- Floor of a 19 kg round indoor robot. Datum: its centre, x sideways, y rearward, mm.
- Fits inside a shell of 224 radius.
- M5 from below: uprights (±40, 0); posts (±102, −104), (±130, 130), (±99, 25). M5 from above: hinge blocks (±102.2, −59 and −81).
- M4 from below: rear castors, 28 square about (±96, 147); rim band, radius 215 at 35, 90, 145 degrees from the x axis and opposite; battery tray (±80, 45 and 115); dock block (±39, 174).
- M4 from above: driver (±70.5, −115 and −185); battery strap (±84, 69 and 91).
- Circuit board, 7 above: M3 at (±85, −22 and −92), (2, −74).
- Five drop sensors on radius 203, at 0, ±50 and 180±15 degrees from the front: two M3 20 apart, socket 9 x 5. Two 11 mm lead bushes on the same radius, at 32 and 212 degrees from the x axis.
- Passing through: wheels 140 x 42 at (±152, −15), axle ends to x ±102, the wheel carriers' 4 mm cheeks at x ±121 to ±125, y −90 to 3; front castor carriers 48 x 38 at (±101, −147); battery 135 x 116 at (0, 80) between 2 mm tray lips; dock wiring.
- 1,000 a year.

Nearly everything here is a hole at a given place, so I make the plate flat and laser-cut it from 3 mm 5052-H32. A radius of 222 leaves 2 mm to the shell.

The wheel bays are 60 x 160, which gives each tyre 10 mm at its ends, with a smaller pocket inward for the axle. Their corners are rounded to 5 mm, and at the tightest corner about 21 mm of rim remains outside the bay. The battery window is 139 x 124: 2 mm of play all round, plus the tray's lips.

Many screws can be reached from one side only. Their M4 threads are therefore pressed-in nuts, 28 of them in 5.4 mm holes, and the board stands on five pressed-in standoffs. A 3 mm sheet tapped M4 would hold only four turns of thread, in soft metal that technicians will open again and again. Uprights, posts and hinge blocks have their own threads, so they need only 5.5 mm clearance holes.

CAD program (CadQuery, mm):

```python
"""Base plate. z = 0 is the ground, so its underside lies at z = 58."""

import math
import cadquery as cq

WHEEL_R, TRACK, TYRE_W = 70, 304, 42
AXLE_Y = -15
PIVOT_Y = -70
PLATE_Z = 58
BAND_SCREW_R = 215
BAND_SCREW_ANGLES = (35, 90, 145)
BUMPER_LEAD_ANGLE = 32
RIM_R = 203  # on this circle the drop sensors hang, and the safety edges' leads rise through the base plate
DROP_ANGLES = {"right": 130, "front": 180, "left": -130, "rear right": 15, "rear left": -15}  # from astern
DROP_PITCH = 20
DROP_SOCKET = (9, 5, 7)
BUSHING_HOLE = 11
HEAVY = 4
THICK = 3
MEDIUM = 2
CLEAR = {3: 3.4, 4: 4.5, 5: 5.5}  # screw holes
CLINCH_HOLE = 5.4
STANDOFF_HOLE = 4.2
PLATE_R = 222
CASTOR_X = 96
CASTOR_Y = 147
CASTOR_HOLES = 28
CASTOR_PLATE = 38
DECK_POST_XY = ((102, -104), (130, 130))
CARRIER_X = 125
BUSH_FLANGE = 1
PIVOT_PLAY = 0.3
PIVOT_BLOCK = (35, 32, 25)
PIVOT_PITCH = 22
STIRRUP_W = PIVOT_BLOCK[0] + 2 * (BUSH_FLANGE + PIVOT_PLAY)
PIVOT_X, FLANGE_END = CARRIER_X - HEAVY - STIRRUP_W / 2, CASTOR_X - CASTOR_PLATE / 2  # the middle of each hinge block, and the inner end of each front castor carrier
GUIDE_X = 99
GUIDE_ARM = 95
BATTERY, BATTERY_Y, BATTERY_ROOM = (135, 116, 72), 80, 2  # 7S6P of 18650 cells
STRAP_W = 40
STRAP_X = 84
TRAY_HOLES = (160, 70)
DRIVER_Y = -150
DRIVER_HOLES = (141, 70)
DOCK_Y = 174
DOCK_SIZE = (60, 46)
DOCK_SCREWS = 78
POWER_BOARD_Y = -57
POWER_HOLES = (170, 70)
POWER_MIDDLE = (2, -17)
UPRIGHT_X = 40


def pairs(spots):
    return [(side * x, *rest) for x, *rest in spots for side in (1, -1)]


def polar(r, angles):
    return [(r * math.cos(math.radians(a)), r * math.sin(math.radians(a))) for a in angles]


def grid(w, h, x=0, y=0):
    return [(x + i * w / 2, y + j * h / 2) for j in (1, -1) for i in (1, -1)]


def blocks(spots, w, h):
    """Rectangular blocks as thick as the plate, and level with it."""
    return cq.Workplane("XY", origin=(0, 0, PLATE_Z)).pushPoints(spots).rect(w, h).extrude(THICK)


def windows(spots, w, h, r):
    """Blocks with rounded corners, to be cut from the plate."""
    return blocks(spots, w, h).edges("|Z").fillet(r)


CASTORS = grid(2 * CASTOR_X, 2 * CASTOR_Y)
CASTOR_SCREWS = [grid(CASTOR_HOLES, CASTOR_HOLES, x, y) for x, y in CASTORS]  # the rear castors' first
REAR_CASTOR_SCREWS = CASTOR_SCREWS[0] + CASTOR_SCREWS[1]
DROPS = [cq.Location((0, 0, 0), (0, 0, 1), angle) * cq.Location((0, RIM_R, 0)) for angle in DROP_ANGLES.values()]
BUSHINGS = polar(RIM_R, (BUMPER_LEAD_ANGLE, BUMPER_LEAD_ANGLE + 180))
DROP_HOLES = pairs([(DROP_PITCH / 2, 0)])
DROP_SCREWS = [(place * cq.Location((x, y, 0))).toTuple()[0][:2] for place in DROPS for x, y in DROP_HOLES]
GUIDES, DECK_POSTS = pairs([(GUIDE_X, PIVOT_Y + GUIDE_ARM)]), pairs(DECK_POST_XY)
PIVOT_BLOCKS = pairs([(PIVOT_X, PIVOT_Y)])
PIVOT_SCREWS = [(x, y + end * PIVOT_PITCH / 2) for x, y in PIVOT_BLOCKS for end in (1, -1)]
UPRIGHTS = pairs([(UPRIGHT_X, 0)])
BAND_SCREWS = polar(BAND_SCREW_R, [angle + half for half in (0, 180) for angle in BAND_SCREW_ANGLES])
POWER_POSTS = [*grid(*POWER_HOLES), POWER_MIDDLE]
DRIVER_SCREWS, POWER_SCREWS = grid(*DRIVER_HOLES, y=DRIVER_Y), [(x, POWER_BOARD_Y + y) for x, y in POWER_POSTS]
STRAP_SCREWS, TRAY_SCREWS, DOCK_EARS = grid(2 * STRAP_X, STRAP_W - 18, y=BATTERY_Y), grid(*TRAY_HOLES, y=BATTERY_Y), pairs([(DOCK_SCREWS / 2, DOCK_Y)])

bays = (  # wheel and axle nut
    blocks(pairs([(TRACK / 2 - 3, AXLE_Y)]), TYRE_W + 18, 2 * WHEEL_R + 20)
    .union(blocks(pairs([(CARRIER_X - 13, AXLE_Y)]), 30, 44))
    .edges("|Z")
    .fillet(5)
)

plate = (
    cq.Workplane("XY", origin=(0, 0, PLATE_Z))
    .circle(PLATE_R)
    .extrude(THICK)
    .cut(bays)
    # the front castors swing in these
    .cut(windows(pairs([((FLANGE_END + CARRIER_X) / 2, -CASTOR_Y)]), CARRIER_X - FLANGE_END + 4, CASTOR_PLATE + 8, 3))
    .cut(windows(DROPS, DROP_SOCKET[0] + 1, DROP_SOCKET[1] + 1, 1))
    .cut(windows([(0, DOCK_Y)], DOCK_SIZE[0] - 6, DOCK_SIZE[1] - 4, 5))
    # the battery comes out this way
    .cut(windows([(0, BATTERY_Y)], BATTERY[0] + 2 * BATTERY_ROOM, BATTERY[1] + 2 * (BATTERY_ROOM + MEDIUM), 3))
)

for spots, d in (
    (GUIDES + DECK_POSTS + UPRIGHTS + PIVOT_SCREWS, CLEAR[5]),
    (DROP_SCREWS, CLEAR[3]),
    (BUSHINGS, BUSHING_HOLE),
    (REAR_CASTOR_SCREWS + BAND_SCREWS + DRIVER_SCREWS + STRAP_SCREWS + TRAY_SCREWS + DOCK_EARS, CLINCH_HOLE),
    (POWER_SCREWS, STANDOFF_HOLE),
):
    plate = plate.pushPoints(spots).circle(d / 2).cutBlind(THICK)

result = plate
```
